Background: a 27 kg spraying drone stands on two 18 mm round runners, each with three soft sleeves that meet the ground.

Requirements:
- Stay in place on the runner by its own grip, and be replaceable by hand.
- Leg fittings on the same runner reach 16.3 mm below its axis. They must stay off level ground when the drone is parked.
- On each runner the fittings occupy 79 to 105 mm either side of the middle. One sleeve sits in the middle and one beyond each fitting, where 145 mm is free up to the end cap.
- Parked load 44 N per sleeve; landings up to three times that.
- Mud, water and spray drift.
- 1,200 a year.

A length of foam tube, sawn from stock and slit along one side with no tool to pay for, does all of this.

The outside diameter is 38 mm. The sleeve then reaches 19 mm below the runner's axis, 2.7 mm lower than the leg fittings, so the foam meets the ground first and can squeeze a little under the parked weight. In a hard landing it may squeeze further and let a fitting touch. The foam must be closed-cell, so that it soaks up no water, and firm: at least 60 kPa at a quarter squeezed. It then takes about 85 N to squeeze a sleeve by 2.7 mm, twice the parked load. Soft pipe lagging of 20 kPa would give that much at about 30 N, and the fittings would stand on the ground.

The bore is 17.4 mm, 0.6 mm under the runner. That stretch holds the sleeve without glue on the runner, and a worn outer one can still be pulled off by hand once the end cap is off. The middle one is shut in between the leg fittings, which a closed tube cannot pass. A straight knife cut therefore runs through one side of the wall along the whole 110 mm, so that the sleeve opens over the runner from the side. The outer ones have the same cut, and any spare fits any place. The cut goes on top, where it gapes about 2 mm. Left open, the sleeve would hardly grip, and could turn until the cut met the ground. So the two faces of the cut are pulled together by hand and joined with a contact glue that suits the foam; none goes on the runner. The sleeve is then a closed, stretched ring again and grips all round. A worn one is slit with a knife and peeled off. The wall comes to 10.3 mm.

At 110 mm long it fits between the two fittings, which leave 158 mm, and also in the outer space. One length serves all three places. Spreading 44 N over that length keeps the pressure on foam and soil low.

The model, in CadQuery:

```python
"""Skid sleeve."""

import cadquery as cq

SKID_D = 18
SLEEVE_D = 38
SLEEVE_L = 110
SKID_GRIP = 0.6
SLEEVE_SLIT = 0.2  # a knife cut along the top, glued shut once the sleeve is on the runner

SLEEVE_WALL = (SLEEVE_D - SKID_D + SKID_GRIP) / 2
d = SLEEVE_D
wall_thickness = SLEEVE_WALL
length = SLEEVE_L

piece = (
    cq.Workplane("YZ")
    .circle(d / 2)
    .circle(d / 2 - wall_thickness)
    .extrude(length)
)
slit = cq.Workplane("YZ").center(0, d / 2).rect(SLEEVE_SLIT, d).extrude(length)

result = piece.cut(slit)
```
